A slime pump's swinging S-shaped pipe is held by a flat arm, and the slime pushes the pipe forward, off the arm, with 47 kN at each stroke. A pair of stiffeners, 90 mm apart inside, shares this push between the pipe's back and the arm's front face. The arm's face is 8 mm behind the pipe's inlet end. The inlet is centred 250 mm below the swing axis and is 184 outside. From there the pipe's centreline rises on a 171.4 radius, then bends back the other way to the axis, 330 mm ahead, where it is 124 outside. A 120 mm hub sits on the axis. Seams run round the inlet and round the hub, where they reach 76.2 from the axis on the arm's face, and must stay free. 80 a year, in wet grit.

Each rib takes 23.5 kN at most. The space between arm and pipe is roughly a triangle, so a flat plate fills it. I use 15 mm S355, cut by laser to the curve that the pipe's flank makes in the rib's own plane, with 0.2 of gap.

The curved edge is left square. The round flank falls away from it and forms a groove that takes the weld without any bevelling.

The top edge lies 62 below the swing axis. The rib's inner face is 45 to the side, so its nearest corner is √(45² + 62²) = 76.6 from the axis, just outside the hub's seam at 76.2. A cope of 30 radius takes off the lower rear corner. It keeps the rib off the inlet's seams and lets water drain from the pocket between the pair. That leaves 83 of edge on the arm, and 23,500 / (83 × 15) is 19 MPa of direct pull.

CAD program (CadQuery, mm):

```python
"""Swing rib."""

from math import asin, cos, sin
import cadquery as cq

WELD_GAP = 0.4
SWING_R = 250
PORT_D = 160
BACK_X = 625
BACK_T = 25
INSIDE_X = BACK_X + BACK_T
WEAR_T = 20
RING_LONG = 35
CUSHION = 12
NECK_ENDS = (690, 755)
ARM_X = INSIDE_X + WEAR_T + RING_LONG + CUSHION
ARM_T = 40
ARM_RECESS = 10
SWING_RIB_T = 15
SWING_RIB_Y = 45
SWING_RIB_ENDS = (-175, -62)
SWING_RIB_COPE = 60
JOURNAL_BORE = 100
JOURNAL_ENDS = (1085, 1190)
S_WALL = 12


S_LONG = JOURNAL_ENDS[0] - NECK_ENDS[1]


def s_sections(wall):
    """Circles along two equal arcs from the inlet, at y = -SWING_R, to the outlet on the x axis."""
    radius, steps, sections = (S_LONG ** 2 + SWING_R ** 2) / (4 * SWING_R), 12, []
    for k in range(steps + 1):
        angle = asin(S_LONG / 2 / radius) * (1 - abs(2 * k / steps - 1))
        x, y = radius * sin(angle), radius * (1 - cos(angle))
        centre = (x, y - SWING_R, 0) if 2 * k <= steps else (S_LONG - x, -y, 0)
        plane = cq.Plane(origin=centre, xDir=(0, 0, 1), normal=(cos(angle), sin(angle), 0))
        section = cq.Workplane(plane).circle((PORT_D + (JOURNAL_BORE - PORT_D) * k / steps) / 2 + wall)
        sections.append(section.val())
    return sections


def make_swing_rib():
    """A pair carries the slime's push from the S-tube's back to the hub. The square edge makes a weld groove with the tube's flank;
    the cope clears the neck's seams, and drains the pocket between the ribs."""
    rear, (low, top) = ARM_X - ARM_RECESS + ARM_T - NECK_ENDS[1], SWING_RIB_ENDS  # it is drawn from the S-tube's inlet, as the tube is
    body = cq.Workplane(obj=cq.Solid.makeLoft(s_sections(S_WALL + WELD_GAP / 2)))
    flank = (
        body.section(SWING_RIB_Y)
        .wires()
        .toPending()
        .extrude(SWING_RIB_T, combine=False)
        .translate((0, 0, -SWING_RIB_Y))
    )
    cope = cq.Workplane("XY").moveTo(rear, low).circle(SWING_RIB_COPE / 2).extrude(SWING_RIB_T)
    return (
        cq.Workplane("XY")
        .polyline([(rear, top), (rear, low), (S_LONG / 4, low), (S_LONG / 2, top)])
        .close()
        .extrude(SWING_RIB_T)
        .cut(flank)
        .cut(cope)
    )


result = make_swing_rib()
```
